Job: reach forward and down from a robot's gripper and pull drawers open.

The hook is screwed to the front face of an air-driven slide. Take that face as y = 0, forward positive, and the upper of its two M4 threads as z = 0. The lower thread is at z = -11. The face runs from z = 7 to -21.

A thin steel catch, 12 mm wide at its root, is fixed under the hook's far end. Its top lies at z = -75, and its two M3 screws come up at y = 65 and 78.

A drawer takes a pull of up to 100 N, straight back toward the slide. If one jams, the slide pulls with 180 N before it stalls. Both screws must be reached from the front with a straight key. One hook per gripper, 1,000 a year, indoors.

All the forces lie in one plane, so a flat profile is enough. It is laser-cut from 12 mm 6061 plate, as wide as the catch's root, and then drilled from two edges.

A sloping arm joins the flange at the slide to the foot at the catch. It is about 13 mm deep, but at its upper end the lower screw's head hole leaves only some 10.5 mm whole. With a jammed drawer, 180 N acts some 59 mm below: 10.6 N m on a section of 12 x 10.5 mm, or about 48 MPa. The alloy has ample reserve.

The drawer's resistance draws the foot forward and presses the flange's upper edge against the slide. The lower screw therefore carries most: 180 N x 83 x 18 / (18² + 7²) = 0.7 kN, which is little for an M4. The flange is 28 mm high to match the slide's face and give that screw a lever.

The arm starts right in front of the screws. Their 8 mm head holes are therefore drilled through it from the front, down to seats 7 mm from the slide. The foot is 8 mm thick, and the M3 threads go right through.

The model, in FreeCAD:

```python
"""Drawer hook. Here x is forward, y up and z across; the slide's face is at x = 306, its upper thread at y = -33."""

import FreeCAD as App
import Part
from FreeCAD import Vector

CLEAR = {3: 3.4, 4: 4.5, 5: 5.5, 6: 6.6, 8: 9, 10: 11, 12: 13.5, 16: 18, 20: 22}
HOOK = [(306, -26), (315, -26), (366, -100), (391, -100), (391, -108), (356, -108), (318, -54), (306, -54)]
HOOK_BOLTS = (-33, -44)
HOOK_TIP_SCREWS = [(0, 371), (0, 384)]
ACROSS = Vector(1, 0, 0)  # build toward +x
ALONG = Vector(0, 1, 0)  # build toward +y


def prism(points, z0, z1):
    outline = [Vector(x, y, z0) for x, y in points]
    face = Part.Face(Part.makePolygon(outline + outline[:1]))
    return face.extrude(Vector(0, 0, z1 - z0))


def holes(points, mouth, *steps, on):
    """Stepped holes from their mouth: (diameter, end) for each step."""
    tools = []
    for point in points:
        z = mouth
        for d, end in steps:
            tools.append(Part.makeCylinder(d / 2, abs(end - z), point + on * min(z, end), on))
            z = end
    return tools


hook = prism(HOOK, -6, 6)
hook = hook.cut(holes([Vector(0, y, 0) for y in HOOK_BOLTS], HOOK[0][0] + 28, (8, HOOK[0][0] + 7), (CLEAR[4], HOOK[0][0]), on=ACROSS))
hook = hook.cut(holes([Vector(x, 0, 0) for _, x in HOOK_TIP_SCREWS], -108, (3, -100), on=ALONG))

result = hook.removeSplitter()
Part.show(result)
```
